The front axle of a glass lifter slides sideways on two ground 50 mm rods. Each rod runs in a pair of dry bushes, and this part holds the pair in line.

- Datum: middle of the machine, on the rod's axis.
- It is carried by two welded plates, 25 thick, with inner faces at ±160. Their cut holes are 65.3 mm and not accurately in line.
- Bushes: 50 x 55 x 25 long, one near each end.
- The axle's end plates come in to ±210 at full shift.
- With the load on one wheel, the worse bush takes 14 kN.
- It must come out for service without cutting or welding.
- 400 a year. Road dirt and light rain reach it.

If each bush sat in its own welded plate, the rod would bind, because cut holes in a weldment do not line up. One continuous tube puts both seats on a common axis, and the 0.3 mm of play in the plates lets it find its own place.

It is thick bright S355 tube, 65 mm outside and 387 long. Each end is turned to a 55 mm seat, 26 deep. Between the seats the bore is 52 mm and clears the rod by 1 mm all round. The bushes centre at ±180, inside the plates' thickness, so the 14 kN passes straight into the plate. Their pressure is 14,000 / (50 x 25) = 11 MPa.

A groove just outside each plate takes a standard 65 mm circlip, 0.5 mm clear of the plate. The ends stop at ±193.5, 16 short of the axle plates. Zinc keeps rust off, with the seats masked.

The part in OpenSCAD (millimetres):

```openscad
// Guide tube. Keeps a guide rod's two bushes in line. It lies between circlips in the carriers' cut holes, and finds its own place there. Origin in its middle.

$fn = 192;

GUIDE_BUSH = [50, 55, 25];
GUIDE_TUBE_D = 65;
GUIDE_TUBE_BORE = 52;
GUIDE_TUBE_OUT = 8;
CARRIER_Y = 160;
CARRIER_T = 25;

GUIDE_GROOVE_Y = CARRIER_Y + CARRIER_T + 0.5;
GUIDE_TUBE_END = GUIDE_GROOVE_Y + GUIDE_TUBE_OUT;
CIRCLIP = [62, 2.5];  // DIN 471: groove, thickness

r = GUIDE_TUBE_D / 2;
bore_r = GUIDE_TUBE_BORE / 2;
seat = GUIDE_BUSH[1] / 2;
end = GUIDE_TUBE_END;
groove = CIRCLIP[0] / 2;
outer = GUIDE_GROOVE_Y + CIRCLIP[1] + 0.15;

// Upper half of the section (radius, z), from the outside to the bore
half = [
    [r, GUIDE_GROOVE_Y], [groove, GUIDE_GROOVE_Y], [groove, outer], [r, outer],
    [r, end - 1], [r - 1, end], [seat + 1, end], [seat, end - 1],
    [seat, end - GUIDE_BUSH[2] - 1], [bore_r, end - GUIDE_BUSH[2] - 1]
];

module tube() {
    lower = [for (i = [len(half) - 1 : -1 : 0]) [half[i][0], -half[i][1]]];
    rotate_extrude()
        polygon(concat(half, lower));
}

tube();
```
